Where a robot's shoulder turns, a rubber band on the still side has to seal against a painted aluminium housing that turns. I need the ring that it runs on, fixed to the housing.

Take the housing's mouth as zero. The housing is 150 mm outside and bored 142.08 mm, with a 0.5 mm chamfer. Inside the bore, the gear's face lies 2.3 mm deep. Its screws sit in 9 mm counterbores on a 130 mm circle, which must stay open. Outside, the band's edge reaches to 0.6 mm from the mouth, between 147.2 and 149.6 mm diameter, and should be lightly pressed. A metal clamp stands still with the band, 1.1 mm from the mouth, and must not touch.

It runs dry at up to 120°/s, in dust and splashes, for 10,000 joints a year.

Rubber has to slide here without grease, at 0.075 m × 2.1 rad/s = 0.16 m/s, so I choose PTFE. It doesn't flow like other plastics in an injection mould, so the ring is turned from tube.

The section is an L. A flange 0.8 mm thick and 149.8 mm across covers the housing's mouth. The band's edge presses into it by 0.2 mm, and the clamp stays 0.3 mm clear. A lip 2 mm long centres the ring in the bore, and holds it while its glue cures. At 142.16 mm it is 0.08 mm oversize, with a 0.3 mm chamfer to start it, and it ends 0.3 mm short of the gear.

PTFE creeps, so the press fit will relax. With the press alone, the band's edge would then keep the ring seated, but could hold it still while the housing turns. Cooling by 6 °C would be enough to free it: PTFE shrinks by 142 mm × 0.0001/°C × 6 °C = 0.085 mm more than aluminium, which is the whole press. So the flange's back and the lip are etched for bonding, with the running face masked, and the ring is glued to the housing's bare metal with an epoxy that cures at room temperature. I ask the housing's designer to keep the mouth's face and the first 2 mm of the bore free of paint. Even if the band pressed with 1 MPa and rubbed with a friction of 0.3, it would drag on its 560 mm² with 170 N. That is 0.11 MPa on the flange's 1,550 mm² of glue, and etched PTFE holds several. The epoxy is spread on the ring, not in the bore, so that the bore's chamfer catches what the press wipes off, and the flange is held down flat until it has cured. A glue line of 0.05 mm then leaves the clamp 0.25 mm clear, and the band's edge presses in by 0.25 mm. To take out the gear, the ring must be cut away and a new one glued in.
 The 139 mm bore just clears the screw counterbores, whose outer edges reach 130 + 9 = 139 mm.

The model, in FreeCAD:

```python
"""Large slide ring. The housing's mouth lies at z = -82.2, and z runs into the housing."""

import FreeCAD as App
import Part
from FreeCAD import Vector

SLIDE_THICK, SLIDE_LIP, SLIDE_WALL = 0.8, 2, 1.5

r, out, band = 75, 90, 14
gear_r = 71
gear_bore_r = gear_r + 0.04
# levels along z, from the output upward
mouth = -out + band / 2 + SLIDE_THICK


def section(points):
    """A half section (radius, z), ready to be revolved about z."""
    corners = [Vector(x, 0, z) for x, z in points]
    return Part.Face(Part.makePolygon(corners + corners[:1]))


bore, seat, low, top = gear_r - SLIDE_WALL, gear_bore_r + 0.04, mouth - SLIDE_THICK, mouth + SLIDE_LIP
chamfer = 0.3

# the flange's back and the lip are etched and glued to the housing; the running face, at the low end of z, stays unetched
points = [
    (bore, low),
    (r - 0.1, low),
    (r - 0.1, mouth),
    (seat, mouth),
    (seat, top - chamfer),
    (seat - chamfer, top),
    (bore, top),
]

result = section(points).revolve(Vector(0, 0, 0), Vector(0, 0, 1), 360)
Part.show(result)
```
